Rolls of stretch film stand on a fixed vertical spindle in our wrapping machine. Another piece carries the roll's lower end; yours centres the core near its top and turns with it.

Take the spindle's upper shoulder as zero. Above it the spindle is 19.9 across, and a retaining ring sits 50.3 higher. The shoulder itself is 24.9 across. The card core is 76 inside. Operators lower each roll over your piece from above, often at a slant, and lift the empty core off the same way.

The film and the machine's movements push sideways with up to 50 N, at about 80 rpm. There is film dust but no oil, and none may reach the film. 300 a year.

No oil is allowed near the film, so I make the hub from acetal, which runs dry on the steel spindle. The pressure is tiny: 50 N over a 20 × 50 mm bearing area is 0.05 MPa. At 300 a year, turning it from bar needs no tool.

The hub is 50 mm long, which leaves 0.3 mm under the retaining ring. Its bore is 20.2 mm, so it turns freely with 0.3 mm of play.

A 26 mm band, 75.7 mm across, guides the core with another 0.3 mm. Above it the hub narrows to 56 mm over 22 mm of height, so a roll lowered at a slant finds its own way. The lower edge has a short taper too, from 72 mm, so that the core doesn't catch when it is lifted off.

The model, in build123d:

```python
"""Upper hub."""

import math
from build123d import *

def outline(*corners):
    """A flat face through corners (x, y) or (x, y, radius)."""
    points, ends = [Vector(c[0], c[1]) for c in corners], []
    for k, (p, c) in enumerate(zip(points, corners)):
        a, b = (points[k - 1] - p).normalized(), (points[(k + 1) % len(points)] - p).normalized()
        r, half = c[2] if len(c) > 2 else 0, math.radians(a.get_angle(b)) / 2
        ends.append((p + a * (r / math.tan(half)), p + (a + b).normalized() * (r / math.sin(half) - r), p + b * (r / math.tan(half))) if r else (p, None, p))
    edges = []
    for (start, middle, end), following in zip(ends, ends[1:] + ends[:1]):
        if middle is not None:
            edges.append(Edge.make_three_point_arc(start, middle, end))
        if (following[0] - end).length > 1e-6:
            edges.append(Edge.make_line(end, following[0]))
    face = Face(Wire(edges))
    return face if face.normal_at().Z > 0 else -face


def turned(*profile):
    """Revolves a half section, given as (diameter, z) or (diameter, z, radius), about z."""
    add(Solid.revolve(Plane.XZ * outline(*((p[0] / 2, *p[1:]) for p in profile)), 360, Axis.Z))


CORE_D = (76, 96)

with BuildPart() as hub:
    turned((20.2, 0), (CORE_D[0] - 4, 0), (CORE_D[0] - 0.3, 2), (CORE_D[0] - 0.3, 28), (56, 50), (20.2, 50))

result = hub.part
```
